- Keeps rain off the top corners and lid seam of a control box on the back of a wheelchair.
- Datum: front face of two steel straps that carry the box; x rearward, heights from the lid's top.
- Straps have M4 threads at 49 mm each side of the middle, 15 mm below the lid's top, reached from the front.
- The lid is 326 mm wide, its rear face is at x 100, and its sides reach 18 mm forward from there. It must draw off rearward with the roof in place.
- When the user sits, a seat lug comes down behind the roof, from x 106 on. Parts of the seat pass over the roof, so its top may stand at most 5 mm above the lid.
- 100 a year.

A shallow folded hood in 1.5 mm aluminium 5052 does this. The alloy bends without cracking and does not rust where the paint is scratched.

Skirts 26 mm deep are folded down at the front and both sides. They cover the box's upper corners and the top of the lid's seam. The rear has no skirt, so the lid can slide out under the roof. There the top runs 5 mm past the lid's face as an eave, to x 105, just ahead of the seat lug, so that drips fall clear of the lid. An eave that ends at x 102 is only 2 mm past the face, and drips can run down the lid. The side skirts end level with the top, so that they too stay ahead of the lug.

Inside, the roof is 328 mm wide, 1 mm more than the lid on each side, and lies 0.5 mm above it. Its top is then only 2 mm over the lid.

Two 5.5 mm holes in the front skirt take M4 screws into the straps. The spare width absorbs folding errors, and no hole goes through the top.

The part in CadQuery (millimetres):

```python
"""Box roof. Sheds rain past the box's top corners and the lid's seam; drawn upside down, as it is folded.
x = 0 is the front skirt's outer face, 1.5 ahead of the straps' front face; z runs down from the roof's top, which lies 2 above the lid's."""

import cadquery as cq

SIDES = (-1, 1)  # of the middle, for the two screw holes
CLEAR = {3: 3.4, 4: 4.5, 5: 5.5, 6: 6.6, 8: 9, 10: 11}

PLATE_T = 6
TUBE_THIN = 30
REAR_TUBE_X = 644
STRAP_Y = 49
BOX_X = REAR_TUBE_X + TUBE_THIN / 2 + PLATE_T
BOX_Z = 453
BOX_W = 316
BOX_H = 230
BOX_T = 2
LID_POST_L = 90
BOX_GAP = 3
BOX_REAR = BOX_X + LID_POST_L + 2 * BOX_T
ROOF_T, ROOF_SKIRT, ROOF_SCREW_Z = 1.5, 26, 558
ROOF_EAVE = 5  # past the lid's face, so that drips fall clear of it, and still ahead of the seat lug
ROOF_FRONT, ROOF_TOP = BOX_X - PLATE_T - ROOF_T, BOX_Z + BOX_H / 2 + BOX_GAP + BOX_T + 0.5 + ROOF_T


def band(workplane, depth, t):
    """The section of a wall folded up from the sheet: its outer face is at local x = 0; the inside bend radius is t."""
    return (
        workplane.moveTo(2 * t + 1, 0)
        .lineTo(2 * t, 0)
        .tangentArcPoint((-2 * t, 2 * t))
        .lineTo(0, depth)
        .lineTo(t, depth)
        .lineTo(t, 2 * t)
        .tangentArcPoint((t, -t))
        .lineTo(2 * t + 1, t)
        .close()
    )


def folded_tray(length, width, depth, t):
    """Sheet with three walls folded up, at -x, -y and +y; outside sizes, bend radius t; the corners are relieved and stand apart."""
    sheet = (
        cq.Workplane("XY", origin=(2 * t, 0, 0))
        .box(length - 2 * t, width - 4 * t, t, centered=(False, True, False))
    )
    front = band(cq.Workplane("XZ"), depth, t).extrude(width / 2 - 2 * t, both=True).union(
        cq.Workplane("XY", origin=(0, 0, 3.5 * t))
        .box(t, width - 2 * t - 0.6, depth - 3.5 * t, centered=(False, True, False))
    )
    side = band(cq.Workplane("YZ", origin=(2 * t, -width / 2, 0)), depth, t).extrude(length - 2 * t).union(
        cq.Workplane("XY", origin=(t + 0.3, -width / 2, 3.5 * t))
        .box(length - t - 0.3, t, depth - 3.5 * t, centered=False)
    )
    return sheet.union(front).union(side).union(side.mirror("XZ"))


length, width = BOX_REAR - ROOF_FRONT + ROOF_EAVE, BOX_W + 2 * (BOX_GAP + BOX_T + 1 + ROOF_T)
screw_holes = (
    cq.Workplane("YZ", origin=(-ROOF_T, 0, 0))
    .pushPoints([(s * STRAP_Y, ROOF_TOP - ROOF_SCREW_Z) for s in SIDES])
    .circle(CLEAR[5] / 2)
    .extrude(4 * ROOF_T)
)
roof = folded_tray(length, width, ROOF_SKIRT, ROOF_T).cut(screw_holes)

result = roof
```
